A rotary operator sits on the face of a breaker and moves its toggle with a slide. One part guides the slide's upper end and the foot of the handle's shaft. Coordinates in mm from the middle of the face: x across, y up, and height.
- The cover takes 3.5 mm screws at x ±19.6, y 56.5.
- Guide the slide, 32 x 2, at y 47; it runs along y, mid-plane at height 16.
- The 8 mm shaft turns at x -35, y 16. A 12 mm clip on it, between heights 1.1 and 1.9, passes a 165 N door pull outward into this part. A spacer stands above, from height 4.
- A 2 mm lower plate on the face, screwed down at y -52, offers M4 threads at x -35, y -35 and -25.
- Stay clear of the toggle's surround, up to x -18.
- Indoor use, 3,000 a year.

Shaft and slide must keep their distance, because a crank joins them. One 2 mm sheet therefore carries both: a foot, an upright guide flange, and a bridge running down past the toggle. Laser cutting suits 3,000 a year, and one tool forms flange and joggle.

The joggle lifts the bridge 2 mm, onto the lower plate, so the shaft's clip fits underneath.

The door pull decides the steel. Taken as a strip resting at y -52 and 56.5, the bridge sees 165 × 68 × 40.5 / 108.5 = 4,190 N mm at the shaft. There it is 29 mm wide less an 8.2 mm hole, so 20.8 × 2² / 6 = 13.9 mm³ and about 300 MPa. S355 stands that with little to spare. The screws lie to one side, which adds twist, so it must be tested.

The closed guide slot, 32.4 x 2.5 mm, keeps the slide from lifting out. Zinc plating protects the part indoors.

The model, in CadQuery:

```python
"""Upper bracket. Here z counts from the breaker's back, so its face is at 78."""

import math

import cadquery as cq

FACE = 78
OP_T = 2
SHAFT = (-35, 16)
GUIDE_TOP = 47
GUIDE_W = 50
GUIDE_H = 102
TOP_SCREW = 56.5
BRACKET_SCREWS = [(x, TOP_SCREW) for x in (-19.6, 19.6)]
BRIDGE_SCREWS = [(SHAFT[0], -35), (SHAFT[0], -25)]
SLIDE_W = 32
SLIDE_Z = 94
BRIDGE_Z = FACE + 2 * OP_T


def slab(x0, x1, y0, y1, z0, z1):
    return cq.Workplane("XY", origin=(x0, y0, z0)).box(x1 - x0, y1 - y0, z1 - z0, centered=False)


def bent(outline, inner, outer, lo, hi):
    """Sheet with a sharp (y, z) outline, rounded at its inner and outer bend corners."""
    sheet = cq.Workplane("YZ", origin=(lo, 0, 0)).polyline(outline).close().extrude(hi - lo)
    for corners, radius in ((inner, OP_T), (outer, 2 * OP_T)):
        for y, z in corners:
            corner = cq.selectors.NearestToPointSelector(((lo + hi) / 2, y, z))
            sheet = sheet.edges(corner).fillet(radius)
    return sheet


def guide(y, foot_end):
    """A foot on the breaker's face with a slotted flange for the slide."""
    inner = (y + OP_T / 2, FACE + OP_T)
    outer = (y - OP_T / 2, FACE)
    outline = [
        outer,
        (foot_end, FACE),
        (foot_end, FACE + OP_T),
        inner,
        (y + OP_T / 2, GUIDE_H),
        (y - OP_T / 2, GUIDE_H),
    ]
    slot = slab(-SLIDE_W / 2 - 0.2, SLIDE_W / 2 + 0.2, y - 2, y + 2, SLIDE_Z - 1.25, SLIDE_Z + 1.25)
    return bent(outline, [inner], [outer], -GUIDE_W / 2, GUIDE_W / 2).cut(slot)


def joggle():
    """The step from the breaker's face up to the bridge."""
    miter = OP_T / 2 * math.tan(math.atan2(OP_T, 49 - 45) / 2)
    low_inner, low_outer = (49 + miter, FACE + OP_T), (49 - miter, FACE)
    high_inner, high_outer = (45 - miter, BRIDGE_Z - OP_T), (45 + miter, BRIDGE_Z)
    outline = [
        (58, FACE),
        (58, FACE + OP_T),
        low_inner,
        high_outer,
        (0, BRIDGE_Z),
        (0, BRIDGE_Z - OP_T),
        high_inner,
        low_outer,
    ]
    return bent(outline, [low_inner, high_inner], [low_outer, high_outer], -51, -29)


result = (
    guide(GUIDE_TOP, 63)
    .union(slab(-51, -20, 51, 59.5, FACE, FACE + OP_T))
    .union(joggle())
    .union(slab(-51, -22, -41, 23.5, FACE + OP_T, BRIDGE_Z))
    .copyWorkplane(cq.Workplane("XY", origin=(0, 0, GUIDE_H)))
    .pushPoints(BRACKET_SCREWS)
    .hole(4.2)
    .pushPoints(BRIDGE_SCREWS)
    .hole(4.6)
    .pushPoints([SHAFT])
    .hole(8.2)
)
```
